- Forms the top of a short mast aerial on a drone. A wide conducting rim there makes the mast act as a longer one.
- The radio calls for a rim at least 120 mm across, level and centred on the mast.
- Mast: 10 mm aluminium rod with a flat top and an M5 tapped hole. Current must pass between the rod's top face and this part.
- Hands and twigs brush it; allow 10 N up or down at the rim.
- Weight here bends the mast at every landing, so keep it under 30 g.
- Rain is not expected, handling is.
- The workshop makes 60 a year.

Only the rim matters to the radio, so a solid disc would waste weight: at this size and thickness it would come to about 129 g. I cut a wheel from 3 mm sheet, 140 mm across, with a 4 mm rim, four 4 mm spokes and a 16 mm hub. It weighs about 24 g.

If one spoke takes the whole 10 N, it bends by 10 x 62 = 620 N mm at the hub. Its 4 x 3 mm section has a modulus of 6 mm³, so that is 103 MPa. 6061 would carry this too. 7075-T6 yields at about twice the stress, so a harder knock springs back instead of leaving a bent ring.

Laser cutting makes the whole shape at once. Tumbling takes the sharp edges off, and the ring is anodised. The hub is masked, because anodising insulates and the current enters there. The M5 screw has a 5.5 mm hole.

The model, in FreeCAD:

```python
"""Aerial ring."""

import FreeCAD as App
import Part
from FreeCAD import Vector

M5_CLEAR = 5.5
RING_D = 140
RING_W = 4
RING_T = 3
RING_HUB = 16
RING_SPOKES = 4

rim = Part.makeCylinder(RING_D / 2, RING_T).cut(
    Part.makeCylinder(RING_D / 2 - RING_W, RING_T)
)
hub = Part.makeCylinder(RING_HUB / 2, RING_T)

# Each spoke runs from inside the hub to the middle of the rim
spoke_start = RING_HUB / 4
spoke_end = RING_D / 2 - RING_W / 2
spoke = Part.makeBox(
    spoke_end - spoke_start, RING_W, RING_T, Vector(spoke_start, -RING_W / 2, 0)
)
spokes = [
    spoke.rotated(Vector(0, 0, 0), Vector(0, 0, 1), i * 360 / RING_SPOKES)
    for i in range(RING_SPOKES)
]

ring = rim.multiFuse(spokes + [hub]).removeSplitter()
ring = ring.cut(Part.makeCylinder(M5_CLEAR / 2, RING_T))

result = ring
Part.show(result)
```
